A 6 kg wire feeder rides behind a welding robot's elbow, and this part carries it on four insulating posts with M6 inserts. From the front left post, in mm, the posts stand at 0 and 100 back, 0 and 60 to the right. The feeder lies flat above them, starting 33 back and covering the rear posts. Its M6 threads, 12 deep, are 155 and 215 back, 30 to the left and 55 to the right, and its centre of mass is 139 back. A 7 mm gas hose has to be led through a rubber grommet in a 14 mm hole about 483 back, 10 to the right and 85 below the posts' tops, so that it falls behind the arm. Allow three times the weight in a hard stop. Mass loads the shoulder drive. 400 a year.

One bent strip can hold the feeder and reach down to the hose, so I laser cut 5052 aluminium, 130 wide and 10 thick, and bend it three times. It weighs about 2.3 kg; steel would be nearly 7, all of it on the shoulder.

The feeder covers the rear posts, so the post screws are countersunk flush, and 10 mm of plate takes the cones, which meet the 6.6 mm holes 3.5 mm down and leave 6.5 mm below. The feeder's own M6 x 20 screws come from below and have 10 mm of thread.

Behind the rear posts the feeder makes 2.3 N m and the tail about 4.8. Three times that is 21 N m, and across the two countersinks it gives about 12 MPa. The tail slopes at 17, 61 and 99 degrees, with the hose's hole in the leg at 61 degrees and two 9 mm holes near the end. Bends have a 16 mm inside radius so the plate doesn't crack.

The part in CadQuery (millimetres):

```python
"""Feeder bracket.

X runs back from the front edge, Y to the right and Z up from the upper face. The front left post is at X 18, Y -20, and the posts' tops are at Z -10.
POST_SPOTS and FEEDER_SCREWS are given in the elbow's frame, X forward and Y to the left, where the bracket's front edge is at X 33 and its upper face at Z 258. The spots of FEEDER_SCREWS lie on a face that looks down, so their second figure runs to the right."""

import math
import cadquery as cq

CLEAR = {3: 3.4, 4: 4.5, 5: 5.5, 6: 6.6, 8: 9, 10: 11}


def polar(radius, angle):
    return radius * math.cos(math.radians(angle)), radius * math.sin(math.radians(angle))


def grid(us, vs):
    return [(u, v) for u in us for v in vs]


WIRE_LINE = (10, 312)
FEEDER_PLATE_THICK, FEEDER_PLATE_RADIUS, FEEDER_PLATE_SIDES, FEEDER_PLATE_FRONT = 10, 16, (-55, 75), 33
FEEDER_PLATE_LEGS = [(278, 0), (214, 17), (108, 61), (74, 99)]  # length, and how far each leg has turned down
POST_SPOTS = grid((-85, 15), (-40, 20))
FEEDER_SCREWS = grid((-140, -200), (-50, 35))
TAIL_HOLES = 22, grid([0], (-3, 46))  # from the tail's end, and across it
HOSE_HOLE = 14, 70  # across, and how far above the last bend


def bent_edge(start, legs, thick):
    """The upper and lower corners of a bent strip. Its upper face starts at start and runs along legs (length, heading), corner to corner."""
    upper = [start]
    for length, heading in legs:
        dx, dz = polar(length, heading)
        upper.append((upper[-1][0] + dx, upper[-1][1] + dz))
    headings = [legs[0][1], *(heading for _, heading in legs), legs[-1][1]]
    lower = []
    for (x, z), a, b in zip(upper, headings, headings[1:]):
        dx, dz = polar(thick / math.cos(math.radians((b - a) / 2)), (a + b) / 2 - 90)
        lower.append((x + dx, z + dz))
    return upper, lower


def round_bends(body, corners, radius):
    """Rounds the edges that run across the strip at corners (x, z)."""
    y = -sum(FEEDER_PLATE_SIDES) / 2
    edges = [body.edges(cq.selectors.NearestToPointSelector((x, y, z))).val() for x, z in corners]
    return body.newObject(edges).fillet(radius)


def leg_face(corners, legs, k, back):
    """The upper face of a bent strip's leg k, at a distance back from its far end; the strip lies in the XZ plane."""
    x, z = corners[k + 1]
    dx, dz = polar(back, legs[k][1])
    along, out = polar(1, legs[k][1]), polar(1, legs[k][1] + 90)
    return cq.Workplane(cq.Plane((x - dx, 0, z - dz), (along[0], 0, along[1]), (out[0], 0, out[1])))


FEEDER_LEGS = [(length, -turn) for length, turn in FEEDER_PLATE_LEGS]
POST_HOLES = [(FEEDER_PLATE_FRONT - x, -y) for x, y in POST_SPOTS]
FEEDER_HOLES = [(FEEDER_PLATE_FRONT - x, v) for x, v in FEEDER_SCREWS]
COUNTERSINK_D = 13.6  # for ISO 10642 M6

upper, lower = bent_edge((0, 0), FEEDER_LEGS, FEEDER_PLATE_THICK)

bracket = (
    cq.Workplane("XZ", origin=(0, -FEEDER_PLATE_SIDES[0], 0))
    .polyline(upper + lower[::-1])
    .close()
    .extrude(FEEDER_PLATE_SIDES[1] - FEEDER_PLATE_SIDES[0])
)
bracket = round_bends(bracket, upper[1:-1], FEEDER_PLATE_RADIUS + FEEDER_PLATE_THICK)
bracket = round_bends(bracket, lower[1:-1], FEEDER_PLATE_RADIUS)

result = (
    bracket
    .copyWorkplane(cq.Workplane("XY"))
    .pushPoints(POST_HOLES)
    .cskHole(CLEAR[6], COUNTERSINK_D, 90)
    .copyWorkplane(cq.Workplane("XY"))
    .pushPoints(FEEDER_HOLES)
    .hole(CLEAR[6])
    .copyWorkplane(leg_face(upper, FEEDER_LEGS, 3, TAIL_HOLES[0]))
    .pushPoints([(u, -v) for u, v in TAIL_HOLES[1]])
    .hole(CLEAR[8])
    .copyWorkplane(leg_face(upper, FEEDER_LEGS, 2, HOSE_HOLE[1]))
    .pushPoints([(0, -WIRE_LINE[0])])
    .hole(HOSE_HOLE[0])
)
```
